Turning 90 degrees each way, this gear has to move a robot's steering rack 23.6 mm each way. The rack, a round bar of 15.88 mm, has 20 degree teeth of module 1.5, cut 0.1 mm thin, with their pitch line 6.5 mm from its axis; the gear's axis stands 21.3 mm from the rack's. It slides onto a 14 mm servo shaft with a 5 mm key. Two bearings, 25 × 37 × 7, carry it in a housing, with their outer faces 32 mm apart. The gear enters through one 37 mm bearing seat, and must come out the same way past the rack. The servo gives 14 N m, 28 at peak, and reverses constantly. Yearly need: 200.

23.6 mm in a quarter turn means a pitch radius of 15 mm, so 20 teeth of module 1.5. They are 33 mm over the tips and pass the 37 mm seat. The root circle leaves 3.8 mm of steel above the keyway; 16 teeth would leave under 1 mm.

At peak the teeth carry 28 / 0.015 = 1,870 N. Their face is 16 mm wide, but the round rack meets only 2 × √(7.94² − 6.5²) = 9.1 mm of it at the pitch line. With a Lewis factor of 0.32 that bends a tooth with 1,870 / (9.1 × 1.5 × 0.32) = 430 MPa; quenched and tempered 42CrMo4 of this size yields at 750. The constant reversing, at the rated 14 N m, bends it with 215 MPa each way; the steel endures about half its tensile strength of 1,000 MPa, and with a notch factor of 1.5 at the root still 330. The gear is 42CrMo4, turned, broached and hobbed; then the teeth are induction hardened against wear and the journals ground.

The axes stand 0.2 mm closer than nominal, which takes up 0.15 mm of play. These teeth are cut 0.1 mm thin like the rack's, so the mesh still runs free.

Each 25 mm journal is 7 mm long behind a 26.2 mm shoulder. One is ground for a press fit. The other is slightly under size, so it slides out of its bearing when the gear is withdrawn.

CAD program (CadQuery, mm):

```python
"""Pinion."""

import math
import cadquery as cq

BOTH = (-1, 1)
LEAD_IN, BEARING_FIT = 0.4, 0.006  # fit: what a steel journal's radius is over a pressed ring's, or under a sliding one's
MODULE = 1.5
TEETH = 20
FACE_WIDTH = 16
BACKLASH = 0.1
BEARINGS = {6003: (17, 22.8, 35, 10), 6204: (20, 28.6, 47, 14), 6805: (25, 28.8, 37, 7), 6906: (30, 35.4, 47, 9)}  # bore, between the rings, outside, width


def polar(radius, angle):
    return radius * math.cos(math.radians(angle)), radius * math.sin(math.radians(angle))


PINION_BORE = 14
PINION_HALF = 16
PINION_SHOULDER = 9
PINION_KEYWAY = (5, 9.3)  # width and height over the axis, DIN 6885


def pinion_end(journal):
    return [(PINION_BORE / 2, PINION_HALF - LEAD_IN), (PINION_BORE / 2 + LEAD_IN, PINION_HALF), (12, PINION_HALF), (journal, PINION_HALF - 0.5), (journal, PINION_SHOULDER), (13.1, PINION_SHOULDER), (13.1, FACE_WIDTH / 2),
            (MODULE * (TEETH + 2) / 2, FACE_WIDTH / 2)]


PINION_JOURNALS = [BEARINGS[6805][0] / 2 + end * BEARING_FIT for end in BOTH]
PINION = [*pinion_end(PINION_JOURNALS[1]), *[(r, -w) for r, w in pinion_end(PINION_JOURNALS[0])[::-1]]]

pitch_r, involute = MODULE * TEETH / 2, lambda angle: math.tan(angle) - angle
base_r, root_r = pitch_r * math.cos(math.radians(20)), pitch_r - 1.25 * MODULE
half_gap = lambda r: math.degrees(math.pi / 2 / TEETH + BACKLASH / 2 / pitch_r - involute(math.radians(20)) + involute(math.acos(base_r / r)))
radii = [base_r + (pitch_r + 1.25 * MODULE - base_r) * (k / 5) ** 2 for k in range(6)]
flanks = [[polar(r, side * half_gap(r)) for r in radii] for side in BOTH]
gap = (
    cq.Workplane("XY")
    .spline(flanks[0])
    .lineTo(*flanks[1][-1])
    .spline(flanks[1][-2::-1], includeCurrent=True)
    .lineTo(*polar(root_r, half_gap(base_r)))
    .lineTo(*polar(root_r, -half_gap(base_r)))
    .close()
    .extrude(FACE_WIDTH / 2, both=True)
)

pinion = cq.Workplane("XZ").polyline(PINION).close().revolve(360, (0, 0, 0), (0, 1, 0))
for k in range(TEETH):
    pinion = pinion.cut(gap.rotate((0, 0, 0), (0, 0, 1), (k + 0.5) * 360 / TEETH))
pinion = pinion.cut(
    cq.Workplane("XY").box(PINION_KEYWAY[1], PINION_KEYWAY[0], 2 * PINION_HALF, centered=(False, True, True))
)

result = pinion
```
